Air must not bypass the filter in the dust bin of a robot vacuum cleaner. This gasket is fixed under the bin's flat cover and seals two things at once: the bin's rim, and the top of the filter that divides the bin.

In plan, from the robot's centre with y forward, the rim's outside is ±62 mm wide from y -52 to 14, then ±36.5 to y 48.5. Corner radii are 8, and 6 at the nose. The bin's wall is 1.8 thick. The filter and its mesh frame stand across the bin from y -22.0 to -36.4, level with the rim.

The cover lies 1.2 above the rim and may bow upward by 0.3. Ribs under it must stay clear: they lie between y -19.3 and 10.3 out to x ±55.5, and run on to y 23 within x ±32.3. The cover's skirt surrounds the rim with 0.15 to spare, except at two latch windows, one on each side from y -28.3 to 0.3, which cut into the cover as far in as x ±61.3. Suction is 1,500 Pa. The cover comes off weekly, in fine dust. Yearly need: 100,000.

The gap is 1.2 mm, or 1.5 where the cover bows, and the gasket has to stay squeezed in both. Sponge 2 mm thick gives 0.8 and 0.5. I use closed-cell EPDM, since open cells would let air and dust through.

Its outside follows the rim. The band is 3 wide on a wall of 1.8. The spare 1.2 lies inside the wall, so it takes up outward placing errors only; an inward one bares the wall by as much. The cover's skirt keeps that small: 0.15 of play for the sponge and 0.15 for the cover still leave 1.5 of the wall covered. At the latch windows the cover presses the sponge on only 1.1 of the wall, or 1.0 with the play, which is narrow but unbroken. A bar 5 wide crosses from y -22.3 to -27.3, over the joint between mesh frame and filter, and stops air from slipping over them. That leaves two windows, which keep the sponge clear of the ribs and save closing force.

One piece has no joints to leak. It is cut from self-adhesive sheet in one stroke and stuck to the cover, so it comes away with it when the bin is emptied.

The model, in OpenSCAD:

```openscad
// Bin gasket. Seals the rim of the bin, and the tops of the mesh frame and the filter.

$fn = 96;

GASKET_T = 2;
GASKET_W = 3;
GASKET_BAR = 5;
BIN_CORNERS = [[62, -52, 8], [62, 14, 8], [36.5, 14, 8], [36.5, 48.5, 6]];  // x, y, radius
MESH_Y = -21.8;

x = BIN_CORNERS[0][0];
rear = BIN_CORNERS[0][1];
r = BIN_CORNERS[0][2];
shoulder = BIN_CORNERS[1][1];
neck = BIN_CORNERS[2][0];
waist_r = BIN_CORNERS[2][2];
nose = BIN_CORNERS[3][1];
nose_r = BIN_CORNERS[3][2];
w = GASKET_W;
bar = MESH_Y - 0.5;

// The right half's corners, followed by their mirror images.
function whole(right) = concat(
    right,
    [for (i = [len(right) - 1 : -1 : 0]) [-right[i][0], right[i][1], right[i][2]]]
);

function xy(c) = [c[0], c[1]];
function unit(v) = v / norm(v);

// Points of the arc that rounds corner c, between its neighbours.
function corner_arc(before, c, after) =
    let (
        u = unit(xy(before) - xy(c)),
        v = unit(xy(after) - xy(c)),
        angle = acos(u * v),
        centre = xy(c) + unit(u + v) * c[2] / sin(angle / 2),
        start = xy(c) + u * c[2] / tan(angle / 2) - centre,
        from = atan2(start[1], start[0]),
        turn = sign(v[0] * u[1] - v[1] * u[0]) * (180 - angle),
        steps = ceil($fn * (180 - angle) / 360)
    )
    [for (i = [0 : steps]) centre + c[2] * [cos(from + turn * i / steps), sin(from + turn * i / steps)]];

// A polygon through [x, y, corner radius].
module outline(corners) {
    n = len(corners);
    polygon([
        for (i = [0 : n - 1])
            each corner_arc(corners[(i + n - 1) % n], corners[i], corners[(i + 1) % n])
    ]);
}

// Outside of the gasket, and its windows before and behind the bar.
rim = whole(BIN_CORNERS);
front = whole([
    [x - w, bar, 1],
    [x - w, shoulder - w, r - w],
    [neck - w, shoulder - w, waist_r + w],
    [neck - w, nose - w, nose_r - w]
]);
back = whole([
    [x - w, rear + w, r - w],
    [x - w, bar - GASKET_BAR, 1]
]);

linear_extrude(GASKET_T)
    difference() {
        outline(rim);
        outline(front);
        outline(back);
    }
```
